- Job: holds one fixed pivot of a scissor arm on a plate of a lift stage.
- Datum: the pivot axis, 10 mm above the plate's face.
- Pin: 7.985 mm journal, which turns in the lug.
- Seat: a slot in the plate, 10.06 wide and 6 deep, open at the plate's end 20 mm from the pivot and at least 20 mm long on the other side.
- Fixing from behind the plate: two M4 screws, 13 mm each side of the pivot, and a 3 mm dowel below it.
- Room: in the lug's own plane an arm passes 12.2 mm from the pivot at its nearest. Its end sweeps 1 mm above the plate, to within 13 mm of the pivot lengthwise. A neighbouring arm runs 0.5 mm beside the lug.
- Worst load: 700 N toward the plate with 195 N along it, from the arm that shares the pin. The arm's middle lies 10.5 mm to the side of the lug's.
- 960 a year.

The arm end that sweeps 1 mm over the plate rules out a foot on top of it. I sink the whole foot in the slot: 40 mm long, 6 mm high and flush with the face. Only a 16 mm wide stem with a rounded head stands up.

The lug is 10 mm thick to fill the slot. The pin then presses on the bore with 700 / (8 × 10) = 9 MPa on average. The arm pushes 10.5 mm to the side, and if the lug takes all of that moment, 700 × 10.5 = 7350 N mm, it adds 7350 × 6 / (8 × 10²) = 55 MPa at the bore's edge, 64 MPa in all. The same moment bends the stem across its thickness with 7350 × 6 / (16 × 10²) = 28 MPa. 195 N at 10 mm height adds under 5 MPa and plain compression 700 / (16 × 10) = 4 MPa, about 37 MPa together. 6061-T6 yields near 275 MPa, so it is plenty. Fillets of 3 mm join stem and foot and still clear the arm.

It is milled as a flat profile. The 8 mm bore is reamed, with a small lead-in at each mouth for the pin. Two M4 threads run through the foot. A reamed hole, 4.5 mm deep in the sole, grips the dowel, so the dowel rather than screw clearance sets the pivot's place along the slot.

The part in OpenSCAD (millimetres):

```openscad
// Pivot lug. About its pivot, which runs along z; the foot lies toward -y.

$fn = 96;

OUTER_X = 90;  // the fixed pivots
PIVOT_H = 10;  // pivots and rods over a plate
PIVOT_D = 8;
LEAD_IN = 0.3;
PLATE_L = 220;
SLOT_DEPTH = 6;
ARM_T = 10;
LUG_W = 16;
LUG_R = 9;
LUG_FILLET = 3;
LUG_SCREW = 13;
LUG_FOOT = PLATE_L - 2 * OUTER_X;
DOWEL_D = 3;
DOWEL_IN = 4.5;
DOWEL_PRESS = 0.02;
DOWEL_DRILL = 2.8;  // the drilled hole runs on beyond the reamer
DOWEL_AIR = 0.6;
SCREW_D = 4;
EPS = 0.01;

// Cutter for a fitting hole that runs down from z = 0, with a lead-in at each mouth.
module bore(d, depth) {
    r = d / 2;
    rotate_extrude()
        polygon([
            [0, EPS], [r + LEAD_IN, EPS], [r + LEAD_IN, 0], [r, -LEAD_IN],
            [r, LEAD_IN - depth], [r + LEAD_IN, -depth],
            [r + LEAD_IN, -depth - EPS], [0, -depth - EPS]
        ]);
}

// Cutter for a blind reamed hole that runs down from z = 0.
module dowel_hole(d, depth) {
    r = d / 2;
    rotate_extrude()
        polygon([
            [0, EPS], [r + LEAD_IN, EPS], [r + LEAD_IN, 0], [r, -LEAD_IN],
            [r, -depth], [DOWEL_DRILL / 2, -depth],
            [DOWEL_DRILL / 2, -depth - DOWEL_AIR], [0, -depth - DOWEL_AIR]
        ]);
}

module lug_outline() {
    // rounds the two inner corners between lug and foot
    offset(r = -LUG_FILLET) offset(delta = LUG_FILLET) {
        intersection() {
            circle(LUG_R);
            square([LUG_W, 2 * LUG_R], center = true);
        }
        translate([-LUG_W / 2, -PIVOT_H])
            square([LUG_W, PIVOT_H]);
        translate([-LUG_FOOT / 2, -PIVOT_H - SLOT_DEPTH])
            square([LUG_FOOT, SLOT_DEPTH]);
    }
}

// Diamond bars along the four edges of the foot's face.
module foot_chamfer() {
    translate([0, -PIVOT_H - SLOT_DEPTH, 0])
        for (s = [-1, 1]) {
            translate([s * LUG_FOOT / 2, 0, 0])
                cylinder(r = LEAD_IN, h = ARM_T + 2, center = true, $fn = 4);
            translate([0, 0, s * ARM_T / 2])
                rotate([0, 90, 0])
                    cylinder(r = LEAD_IN, h = LUG_FOOT + 2, center = true, $fn = 4);
        }
}

difference() {
    linear_extrude(ARM_T, center = true)
        lug_outline();
    foot_chamfer();
    translate([0, -PIVOT_H - SLOT_DEPTH, 0])
        rotate([90, 0, 0])
            dowel_hole(DOWEL_D - DOWEL_PRESS, DOWEL_IN);
    translate([0, 0, ARM_T / 2])
        bore(PIVOT_D, ARM_T);
    for (x = [-LUG_SCREW, LUG_SCREW])
        translate([x, -PIVOT_H + EPS, 0])
            rotate([90, 0, 0])
                cylinder(d = SCREW_D, h = SLOT_DEPTH + 2 * EPS);
}
```
